Two of the four rotors on our spraying quadcopter turn clockwise, seen from above. Design their blade: two to a rotor, four to a craft, 8,000 a year.

The blade folds on a pivot 41 mm from the shaft. A bronze bush, 12 mm outside and 12 mm long, is pressed into it. The hub plates leave 15.6 mm, of which two washers, 16 mm across, take 1.6 mm each. A hub spacer reaches 19 mm from the shaft, so the blade's inner end must clear it. The next rotor limits the tip to 640 mm from the pivot.

Each rotor must lift 350 N at 2,550 rpm and hover at about half that with little power. The pull at the pivot then reaches about 3.5 kN. Blades hit twigs and get replaced by the user, so they must be cheap and alike in weight.

Cheap, repeatable blades at 8,000 a year mean moulding. PA6-GF30 is stiff enough for a long thin blade and takes the press-fitted bush.

The tip lies 581 mm from the pivot, for a rotor of 1,244 mm. A large disc hovers on less power. The chord is about 84 mm near the root and 25 mm at the tip. Pitch falls from 21° to 8°, because the tip moves faster through the air.

The eye is 40 mm across, which clears the spacer by about 2 mm, and 12.4 mm thick to fill the space between washers. On the bush, 3,500 N over 12 × 12 mm is 24 MPa.

Such a thick root would sink and cool slowly. One groove curves round the back of the eye and four run along the neck, all from below, following the pull. They leave the upper skin smooth. The cored neck carries the most stress and needs a spin test.

The part in build123d (millimetres):

```python
"""Blade CW."""

from functools import cache
from math import radians, tan
from build123d import *

SIDES = (1, -1)
CUT = Mode.SUBTRACT
DRAFT = 1.5
BLADE_GATE_PAD = 6
EYE_D = 40
EYE_T = 12.4
CORING_R, CORING_W, CORING_TOP, CORING_TURN = 13.5, 3.6, 3, 55  # grooves in the underside core the thick root out along its lines of force
NECK_CORING = [(12, 5, 50, 3.6), (4.5, 8, 52, 3.4), (-3, 8, 46, 2.2), (-10, 6, 33, 0.8)]  # across, from, to and top of each
BUSH_D = 12
BLADE = [(8, 16, -17, 0, 12, 0), (20, 18, -20.5, 1.5, 10, 0), (36, 23, -30, 11, 7.6, 0), (56, 29, -41.5, 19, 6.1, 0), (82, 33, -49, 21, 5.7, -0.5), (120, 34, -49.5, 20.5, 5.5, -1.2),
         (175, 34, -45, 18, 5.2, -2.5), (250, 33.5, -38.5, 15.5, 4.8, -4.5), (330, 32.5, -32, 13.5, 4.3, -7), (410, 30, -25.5, 11.5, 3.9, -10), (480, 26, -21, 10, 3.5, -13),
         (540, 19, -19, 9, 3, -16), (581, 6, -19, 8, 2.2, -19)]


def spot(place, x=0.0, y=0.0, z=0.0):
    return (place * Pos(x, y, z)).position


def way(place, x=0.0, y=0.0, z=0.0):
    return (spot(place, x, y, z) - place.position).normalized()


def outline(corners, plane=Plane.XY):
    """A sketch through corners (x, y) or (x, y, radius)."""
    with BuildSketch(plane) as sketch:
        Polygon(*[c[:2] for c in corners], align=None)
        for x, y, radius in (c for c in corners if len(c) > 2):
            fillet(sketch.vertices().sort_by_distance((x, y, 0))[0], radius)
    return sketch.sketch


def panel(place, width, length, radius=0.0, inset=0.0):
    """A sketch of a rectangle with round corners."""
    with BuildSketch(Plane(place)) as sketch:
        if radius > inset and radius:
            RectangleRounded(width - 2 * inset, length - 2 * inset, radius - inset)
        else:
            Rectangle(width - 2 * inset, length - 2 * inset)
    return sketch.sketch


def raised(sketch, height, draft=0.0, mode=Mode.ADD):
    """Extrudes a sketch, backward if the height is negative; with draft it narrows on its way."""
    for face in sketch.faces():
        extrude(face if height > 0 else -face, abs(height), taper=draft, mode=mode)


def turned(profile, place=Location(), mode=Mode.ADD):
    """Revolves corners (radius, z) about the place's z."""
    revolve(outline(profile, Plane(place * Location(Plane.XZ))), Axis(place.position, way(place, z=1)), mode=mode)


def blade_section(x, lead, trail, pitch, thickness, rise):
    """Points on the upper and the lower skin of a cambered airfoil, from the leading edge back."""
    skins, chord, camber = {1: [], -1: []}, lead - trail, 0.04 * min(pitch / 10, 1)
    for t in (0, 0.03, 0.1, 0.22, 0.4, 0.6, 0.78, 0.9, 0.97, 1):
        y, half = lead - t * chord, (0.45 + (thickness / 2 - 0.45) * 2.6 * t ** 0.5 * (1 - t)) * (0 < t < 1)
        for s in SIDES:
            skins[s].append(Vector(x, y, rise + y * tan(radians(pitch)) + 4 * camber * chord * t * (1 - t) + s * half))
    return skins[1], skins[-1]


def blade_curve(points):
    return Edge.make_spline(points, parameters=list(range(len(points))))


def blade_eye():
    bore, r = BUSH_D / 2 - 0.04, EYE_D / 2
    with BuildPart() as part:
        turned([(bore, 0), (bore + 0.04, -EYE_T / 2), (r - 0.1, -EYE_T / 2), (r, 0), (r - 0.1, EYE_T / 2), (bore + 0.04, EYE_T / 2)], Rot(0, 0, 180))
        for s in SIDES:
            raised(panel(Pos(1 - r, 0), 2.2, BLADE_GATE_PAD), s * BLADE_GATE_PAD / 2, 1)
    return part.part


def blade_airfoil():
    with BuildPart() as part:
        loft([Face(Wire([blade_curve(skin) for skin in blade_section(*row)])) for row in BLADE])
    return part.part


def blade_coring():
    """A groove round the back of the eye, and others along the neck."""
    low, half = -EYE_T / 2 - 1, CORING_W / 2
    section = [(CORING_R - half, low), (CORING_R + half, low), (CORING_R + half - 0.3, CORING_TOP, 1), (CORING_R - half + 0.3, CORING_TOP, 1)]
    with BuildPart() as part:
        revolve(outline(section, Plane.XZ.rotated((0, 0, CORING_TURN))), Axis.Z, 360 - 2 * CORING_TURN)
        for across, start, end, top in NECK_CORING:
            raised(panel(Pos((start + end) / 2, across, low), end - start, CORING_W - 0.8, 1.2), top - low, DRAFT)
    return part.part


@cache
def make_blade_ccw():
    """Blades are weighed and fitted in pairs that match within 0.5 g."""
    with BuildPart() as part:
        add(blade_airfoil())
        add(blade_eye())
        add(blade_coring(), mode=CUT)
    return part.part


shape = make_blade_ccw()
plane = Plane.XZ

with BuildPart() as part:
    add(shape)
    mirror(about=plane, mode=Mode.REPLACE)

result = part.part
```
